Each landing leg of a drone is bolted under a body made of two thin plates. In a hard landing the leg tries to tear its inner bolts downward. A pair of these parts stands over each leg and takes that pull into both plates.

Datum: x outward from the aircraft's centre, y up from the lower plate's inner face.

- The plates' inner faces are at y = 0 and y = 60.
- M4 bolts enter from below at x = 75 and 111, up to 9.5 mm deep, and from above at x = 111, 8.5 mm deep.
- Pull on the inner bolt: 2.2 kN downward.
- An arm block begins at x = 115.8 near the upper plate.
- The pair stands 22 mm apart, centre to centre, and needs 12 mm free between for cables.
- 480 a year.

The pull comes in low at x = 75 and has to reach the upper plate near x = 111, so the natural shape is a triangle: a foot, an upright post and a diagonal. It is laser-cut from 8 mm 6061 plate. A pair then leaves 14 mm for the cables.

The diagonal rises at about 53° and is 5.5 mm wide at its narrowest. It carries 2.2 / sin 53° = 2.8 kN over 44 mm², or 63 MPa, well under the 276 MPa yield. The middle is cut away, down to a 6 mm bar along the bottom.

The bolts enter through the cut edges, so foot and post must surround an M4 thread. The post is 8 mm wide, which leaves 2 mm each side. The threads are 11 mm deep, past the longest bolt. The outer edge stops at x = 115, just clear of the arm block.

CAD program (CadQuery, mm):

```python
"""Leg rib. Stands between the plates, over a leg mount; x is outward, y up."""

import cadquery as cq

PITCH = {2.5: 0.45, 3: 0.5, 4: 0.7, 5: 0.8, 6: 1.0, 8: 1.25}
FRAME_H = 60
RIB_T = 8
RIB_X = (70, 115)
RIB_BOLTS = (75, 111)
RIB_FOOT = 14
RIB_BAR = 6
RIB_TAP = 11


def tapped(spots, d, depth):
    """Blind tapped holes at the given spots, drilled three pitches deeper."""
    thread = spots.circle(d / 2).extrude(-depth)
    drill = spots.circle((d - PITCH[d]) / 2).extrude(-(depth + 3 * PITCH[d]))
    return thread.union(drill)


(inner, outer), post_x = RIB_X, 2 * RIB_BOLTS[1] - RIB_X[1]
foot_x = 2 * RIB_BOLTS[0] - inner

window = (
    cq.Workplane("XY")
    .polyline([(foot_x, RIB_BAR), (post_x, RIB_BAR), (post_x, FRAME_H - RIB_FOOT + 6), (foot_x, RIB_FOOT + 4)])
    .close()
    .extrude(RIB_T)
    .edges("|Z")
    .fillet(3)
)
bottom = cq.Workplane("XZ").pushPoints([(x, RIB_T / 2) for x in RIB_BOLTS])
top = cq.Workplane("ZX", origin=(0, FRAME_H, 0)).pushPoints([(RIB_T / 2, RIB_BOLTS[1])])

rib = (
    cq.Workplane("XY")
    .polyline([(inner, 0), (outer, 0), (outer, FRAME_H), (post_x - 2, FRAME_H), (inner, RIB_FOOT)])
    .close()
    .extrude(RIB_T)
    .cut(window)
    .cut(tapped(bottom, 4, RIB_TAP))
    .cut(tapped(top, 4, RIB_TAP))
)

result = rib
```
